The drill frame of a mining rig needs an upright that houses its roof jack and holds four drill feeds. Heights are from its foot.

- Caps close it at 0 and 597 mm; the lower one has a 30 mm drain. The jack's guide, 87 mm across, hangs from the top one and takes up to 7.2 kN sideways at 567 mm.
- The jack pushes with up to 22.6 kN on a 20 mm cross pin at 244 mm. The pin also passes an 8 mm frame plate welded on each side.
- The jack's hoses leave toward the front, level with the pin.
- On the rear face, a second post is welded up to 180 mm, and the frame's spine from there to 375 mm; feed arms are welded to both sides.
- A sensor head on the front has M6 screws at 283 and 367 mm.
- Wet, with falling rock; 12 a year.

The jack's guide picks the tube: a 100 mm square section with 6 mm wall is 88 mm inside, which on paper just passes the 87 mm guide. Stock tube may not: its seam leaves a bead inside, and at its limits of size, 99.2 mm outside with 6.5 mm walls, only 86.2 mm is left. So the top 90 mm is bored to 89 mm diameter before the cap is welded on. That gives the guide, which reaches 83 mm down, 1 mm of room all round, and the tube keeps 5.1 mm of wall even at those limits. Its flat faces also suit the arms and the spine, where a round tube would need shaped ends.

Above the spine, the guide's side load bends it with 7.2 kN × 192 mm = 1.4 kN·m, about 22 MPa. The pin presses harder: with 6 mm of tube and 8 mm of frame plate on each side, 22.6 kN gives 40 MPa. I ream that hole through tube and plates together after welding, so that all four walls carry.

It is S355 hollow section, sawn to 597 mm. A window of 64 by 32 mm is milled in the front wall at the pin's height for the hose unions. The sensor's M6 threads are tapped straight into the wall, which gives them six turns.

CAD program (build123d, mm):

```python
"""Post."""

from math import cos, dist, radians, sin, tan
from build123d import *

POST = 100
POST_WALL = 6
POST_Z = (175, 772)
CAP_T = 10
JACK_TIP = 22
JACK_STROKE = 250
JACK_DEAD = 115
RAM_HEAD = 40
JACK_PIN_D = 20


def polar(r, angle):
    return (r * cos(radians(angle)), r * sin(radians(angle)))


def shifted(spots, by):
    return [(x + by[0], y + by[1]) for x, y in spots]


SENSOR_Z, SENSOR_SCREWS = 500, [(0, -42), (0, 42)]


def outline(points, plane=Plane.XY):
    """A closed outline through (x, y) or (x, y, corner radius)."""
    turning = sum(a[0] * b[1] - b[0] * a[1] for a, b in zip(points, [*points[1:], points[0]]))
    points = points if turning > 0 else points[::-1]
    with BuildSketch(plane) as sketch:
        Polygon(*[p[:2] for p in points], align=None)
        for x, y, radius in (p for p in points if len(p) > 2 and p[2]):
            fillet(sketch.vertices().sort_by_distance((x, y, 0))[0], radius)
    return sketch.sketch


def chamfered(profile):
    """The corners of a profile (r, z) or (r, z, chamfer)."""
    corners = []
    for before, (r, z, *size), after in zip([profile[-1], *profile], profile, [*profile[1:], profile[0]]):
        for other in (before, after) if size else ():
            share = size[0] / dist((r, z), other[:2])
            corners.append((r + (other[0] - r) * share, z + (other[1] - z) * share))
        if not size:
            corners.append((r, z))
    return corners


def half_section(profile):
    """The section that is revolved about z."""
    return outline(chamfered(profile), Plane.XZ)


def square_tube(size, wall, plane=Plane.XY):
    """Cold-formed hollow section, EN 10219."""
    with BuildSketch(plane) as sketch:
        RectangleRounded(size, size, 2 * wall)
        RectangleRounded(size - 2 * wall, size - 2 * wall, wall, mode=Mode.SUBTRACT)
    return sketch.sketch


def radial(r, angle, z):
    return Plane((*polar(r, angle), z), (0, 0, 1), (*polar(1, angle), 0))


def seats(face, spots):
    """The places of a hole pattern on a face, z out of the face."""
    flip = -1 if face.z_dir.Z < -0.99 else 1
    return [face.location * Pos(x, flip * y) for x, y in spots]


def sink(face, spots, steps, point):
    """Cuts stepped holes, [(diameter, depth), ...], into the part that is being built."""
    profile, z = [(0, 0)], 0
    for d, depth in steps:
        profile += [(d / 2, z), (d / 2, -depth)]
        z = -depth
    profile.append((0, z - point * steps[-1][0] / 2 / tan(radians(59))))
    tool = Solid.revolve(half_section(profile).face(), 360, Axis.Z)
    add([place * tool for place in seats(face, spots)], mode=Mode.SUBTRACT)


def bore(face, spots, d, depth):
    """Through holes, or holes with a flat floor."""
    sink(face, spots, [(d, depth)], False)


def tap_through(face, spots, size, depth):
    bore(face, spots, size, depth)


def window(sketch, depth):
    extrude(sketch, depth, both=True, mode=Mode.SUBTRACT)


def box_outline(x0, x1, y0, y1, radius=0, plane=Plane.XY):
    return outline([(x0, y0, radius), (x1, y0, radius), (x1, y1, radius), (x0, y1, radius)], plane)


def way_outline(length, width, radius, grow=0):
    return box_outline(-length / 2 - grow, length / 2 + grow, -width / 2 - grow, width / 2 + grow, radius + grow)


CENTRE = [(0, 0)]


def jack_pin_depth(stroke):
    """How far a jack's pin lies behind the outer face of its post's cap."""
    return stroke + JACK_DEAD + RAM_HEAD / 2 - JACK_TIP


ROOF_PIN_Z = POST_Z[1] + CAP_T - jack_pin_depth(JACK_STROKE)
POST_WINDOW = (64, 32, 10)  # to the roof jack's unions
GUIDE_ROOM = (89, 90)  # diameter and depth of the bore that lets the jack's guide past the tube's seam and thick walls

with BuildPart() as part:
    extrude(square_tube(POST, POST_WALL), POST_Z[1] - POST_Z[0])
    bore(Plane.XY.offset(POST_Z[1] - POST_Z[0]), CENTRE, *GUIDE_ROOM)  # before the cap is welded on
    bore(radial(POST / 2, 0, ROOF_PIN_Z - POST_Z[0]), CENTRE, JACK_PIN_D, POST)
    front = Plane((0, POST / 2, -POST_Z[0]), (-1, 0, 0), (0, 1, 0))
    tap_through(front, shifted(SENSOR_SCREWS, (0, SENSOR_Z)), 6, POST_WALL)
    window(front * Pos(0, ROOF_PIN_Z) * way_outline(*POST_WINDOW), POST_WALL)

result = part.part
```
